Needed 20,000 times a year, this piece holds an outdoor car charger to masonry or to a single 38 mm stud with 5 mm screws, against a 200 N outward tug 300 mm below its centre. From the centre of the wall face, seen from the wall with y up and z away from it, the charger's cast end walls stand at y ±131, with M6 screws entering from outside at x ±62.5, z 13; its side walls are 158 mm apart inside, and cooling fins fill x ±52 from z 10 outward. A 29 mm cap at (-53, -103) reaches the wall, and data leads up to 8 mm thick pass at (-16.5, -94.5) and (-1.5, -112).

Flat sheet with bent edges suits a progressive die, so it's 1.5 mm galvanised steel, powder coated for the weather. Four end tabs measure 261 mm over their outer faces and fit just inside the charger's end walls, which can rest on the upper pair during mounting. Holes of 8.7 mm take clinch nuts for the M6 screws. The tabs start at x 53.5, clear of the fins.

The tug puts 200 x 431 / 261 = 330 N on the lower tabs, 53 mm below the last row of wall screws. Side flanges 16 mm deep raise the section modulus to about 220 mm³, so the stress is 80 MPa with the outer holes used.

Each of four rows has five holes and two slots. The middle three openings lie within 16.5 mm of the centre line and so fall on one stud; there the plate also bends crosswise, which needs a test.

CAD program (build123d, mm):

```python
"""Wall bracket. z = 0 is the face on the wall; z points into the wall, opposite to the brief's, so the metal lies at negative z."""

from build123d import *

SHEET, BEND_R = 1.5, 1.5  # thickness and inside bend radius
CORNERS = [(-1, 1), (1, 1), (-1, -1), (1, -1)]
ENTRY = (-53, -103)
PORTS = [(-16.5, -94.5), (-1.5, -112)]
BRACKET_W = 150
BRACKET_L = 253
SIDE_H = 16
TAB_X = 62.5
TAB_Y = 130.5
TAB_W = 18
TAB_H = 22
BOLT_DROP = 13
CLINCH_HOLE = 8.7  # for a self-clinching nut M6
ROWS, HOLE_XS, HOLE_D, SLOT_X, SLOT_L = (107, 14.5, -62, -77.5), (-61, -33.5, 0, 33.5, 61), 5.5, 11.7, 9.5
ENTRY_HOLE, PORT_HOLE = 30, 13


def bent(points, radii, width, plane):
    """A strip of sheet: points and radii lie on one face, the metal is to their left."""
    with BuildPart() as strip:
        with BuildSketch(plane):
            with BuildLine():
                FilletPolyline(*points, radius=radii)
                offset(amount=SHEET, side=Side.LEFT)
            make_face()
        extrude(amount=width / 2, both=True)
    return strip.part


side, end = BRACKET_W / 2 - SHEET, TAB_Y - SHEET
with BuildPart() as bracket:
    add(bent([(-side, -SIDE_H), (-side, -SHEET), (side, -SHEET), (side, -SIDE_H)], BEND_R, BRACKET_L, Plane.XZ))
    with Locations((-TAB_X, 0), (TAB_X, 0)):
        add(bent([(-end, -TAB_H), (-end, -SHEET), (end, -SHEET), (end, -TAB_H)], BEND_R, TAB_W, Plane.YZ))
    with Locations(*[Pos(i * TAB_X, j * end, -BOLT_DROP) * Rot(90 * j, 0, 0) for i, j in CORNERS]):
        Cylinder(CLINCH_HOLE / 2, 4 * SHEET, mode=Mode.SUBTRACT)
    with BuildSketch():
        with Locations(*[(x, y) for x in HOLE_XS for y in ROWS]):
            Circle(HOLE_D / 2)
        with Locations(*[(s * SLOT_X, y) for s in (-1, 1) for y in ROWS]):
            SlotOverall(SLOT_L, HOLE_D)
        with Locations(*PORTS):
            Circle(PORT_HOLE / 2)
        with Locations(ENTRY):
            Circle(ENTRY_HOLE / 2)
    extrude(amount=-SHEET, mode=Mode.SUBTRACT)

result = bracket.part
```
